This is the middle of a small servo motor's case: it grips the stator against 3.8 N m and leads away about 60 W, at up to 100 °C. Take z = 0 at its front face, z rearward, y up, x left seen from the front. The steel stator, 55.09 mm across, enters from the front and lies from z = 10.5 to 54.5; end pieces with 54.98 mm spigots, 3 mm long, sit 66 mm apart, each with M3 screws at (26.3, 16.7) and its quarter turns, reaching up to 7.5 mm in.

On top, 30 mm above the axis, come M3 screws at (x, z) = (±12.5, 49.5) and (10.5, 58), and a round-ended plug 18.64 x 3.44 mm, long across, at (-3.2, 61.75). A 2.04 mm pin, 7.5° from the top toward -x at z = 49.5, locates the stator. Stay within 60 mm square and leave 7 mm screw heads reachable from behind, on the diagonals 35 mm out. 100,000 a year.

The section is the same from end to end, so I extrude it in 6063-T6, saw it, and bore and tap it.

The corners are cut back 20 mm from each centre plane, with a 7 mm hollow. That leaves 3.8 mm round each screw centre, enough for a 7 mm head and its key. The end pieces' M3 threads sit in the shoulders beside the cut-backs, with 2.1 mm of metal to the bore.

The bore is 55 H7, up to 0.03 mm over size, so the stator is 0.06 to 0.09 mm tight. At 100 °C the aluminium has outgrown the steel by 55 × 80 × 0.000011 = 0.05 mm, which leaves 0.01 to 0.04 mm. Even 0.01 mm presses about 1.2 N/mm² on the stator, and at a friction of 0.1 that holds 24 N m, well over the 3.8. The wall is 2.5 mm at mid-side; the shrink puts about 0.09 / 55 × 70,000 = 115 N/mm² into it, which T6 bears, though it may yield locally round the holes. A 54.3 mm ledge at z = 54.5 stops the stator, with an undercut ahead of it so that the stack seats square. The plug's window is 18.6 x 3.4 mm, 0.04 smaller than the plug, so it presses in and shuts the wall.

The part in CadQuery (millimetres):

```python
"""Body, with z = 0 at its front face. The Z_ sizes count from FLANGE_T ahead of that face; EARTH_X and TAB_X count to the right seen from the front, against x."""

from math import hypot, radians, tan
import cadquery as cq

SIDE = 60
FLANGE_T = 6.5
CASE_SCREW = (26.3, 16.7)
LEAD_IN = 0.4
METRIC = {2.5: (0.45, 2.05, 2.9), 3: (0.5, 2.5, 3.4), 5: (0.8, 4.2, 5.5)}
BODY_L, RELIEF_AT, RELIEF_R, EDGE_R = 66, 20, 7, 2.5
BORE = 55  # H7
SHOULDER_D, SHOULDER_L, SHOULDER_RAMP, UNDERCUT = 54.3, 1.5, 1.5, 0.3  # the stator stops here
CASE_THREAD, CASE_DRILL = 9, 11
WINDOW_L, WINDOW_W = 18.6, 3.4  # shut by the plug
Z_CLOCK_PIN = 56
CLOCK_PIN_D = 2
CLOCK_PIN_L = 3
CLOCK_PIN_AT = 27.15
EARTH_X = -10.5
Z_EARTH = 64.5
LAMINATIONS = 88
LAMINATION_T = 0.5
Z_STACK = 17
STATOR_TURN = 7.5  # the pin's angle from the top, toward -x
CAP_H = 6
RING_T = 1
TAB_X = 3.2
TAB_T = 0.5
BLOCK_SCREW_X = 12.5
Z_BLOCK_SCREW = 56
STACK = LAMINATIONS * LAMINATION_T
Z_STACK_END = Z_STACK + STACK
Z_RING = Z_STACK_END + CAP_H
Z_WINDOW = Z_RING + RING_T + TAB_T / 2


def pinwheel(x, y):
    """A point and its three quarter turns about the axis."""
    return [(x, y), (-y, x), (-x, -y), (y, -x)]


CASE_SCREWS = pinwheel(*CASE_SCREW)
TOP_HOLES = [(BLOCK_SCREW_X, Z_BLOCK_SCREW), (-BLOCK_SCREW_X, Z_BLOCK_SCREW), (-EARTH_X, Z_EARTH)]
BODY_TOP = cq.Plane(origin=(0, SIDE / 2, 0), xDir=(-1, 0, 0), normal=(0, 1, 0))


def turned(outline):
    """A solid of revolution about Z from (radius, z) corners."""
    return cq.Workplane("XZ").polyline(outline).close().revolve(360, (0, 0, 0), (0, 1, 0))


def blind_thread(d, thread_depth, drill_depth, point=140):
    """A tapped hole into -Z, with a countersunk mouth and the drill's point."""
    r, core, mouth = d / 2, METRIC[d][1] / 2, 0.3
    tip = drill_depth + core / tan(radians(point / 2))
    return turned([(0, 0), (r + mouth, 0), (r, -mouth), (r, -thread_depth), (core, -thread_depth), (core, -drill_depth), (0, -tip)])


def case_block():
    """The square with relieved corners, over the length of the body."""

    def upright_at(distance):
        return lambda e: abs(hypot(e.Center().x, e.Center().y) - distance) < 0.01

    return (
        cq.Workplane("XY")
        .rect(SIDE, 2 * RELIEF_AT)
        .extrude(BODY_L)
        .union(cq.Workplane("XY").rect(2 * RELIEF_AT, SIDE).extrude(BODY_L))
        .edges("|Z")
        .filter(upright_at(hypot(RELIEF_AT, RELIEF_AT)))
        .fillet(RELIEF_R)
        .edges("|Z")
        .filter(upright_at(hypot(SIDE / 2, RELIEF_AT)))
        .fillet(EDGE_R)
    )


def body_bore():
    """(radius, z) from the front end to the rear end of the body."""
    r, stop = BORE / 2, Z_STACK_END - FLANGE_T
    return [(r + LEAD_IN, 0), (r, LEAD_IN), (r, stop - 2), (r + UNDERCUT, stop - 1), (r + UNDERCUT, stop), (SHOULDER_D / 2, stop),
            (SHOULDER_D / 2, stop + SHOULDER_L), (r, stop + SHOULDER_L + SHOULDER_RAMP), (r, BODY_L - LEAD_IN), (r + LEAD_IN, BODY_L)]


body = case_block().cut(turned([(0, 0), *body_bore(), (0, BODY_L)]))

thread = blind_thread(3, CASE_THREAD, CASE_DRILL)
front_thread = thread.rotate((0, 0, 0), (1, 0, 0), 180)
for x, y in CASE_SCREWS:
    body = body.cut(front_thread.translate((x, y, 0))).cut(thread.translate((x, y, BODY_L)))

# On top: three M3 threads, the plug's window and the hole of the pin that locates the stator
top_holes = (
    cq.Workplane(BODY_TOP)
    .pushPoints([(-x, z - FLANGE_T) for x, z in TOP_HOLES])
    .circle(3 / 2)
    .extrude(-SIDE / 4)
)
window = (
    cq.Workplane(BODY_TOP)
    .center(TAB_X, Z_WINDOW - FLANGE_T)
    .slot2D(WINDOW_L, WINDOW_W)
    .extrude(-SIDE / 4)
)
clock_pin = (
    cq.Workplane("XZ", origin=(0, CLOCK_PIN_AT, Z_CLOCK_PIN - FLANGE_T))
    .circle(CLOCK_PIN_D / 2)
    .extrude(3 * CLOCK_PIN_L / 2, both=True)
    .rotate((0, 0, 0), (0, 0, 1), STATOR_TURN)
)
body = body.cut(top_holes).cut(window).cut(clock_pin)

result = body
```
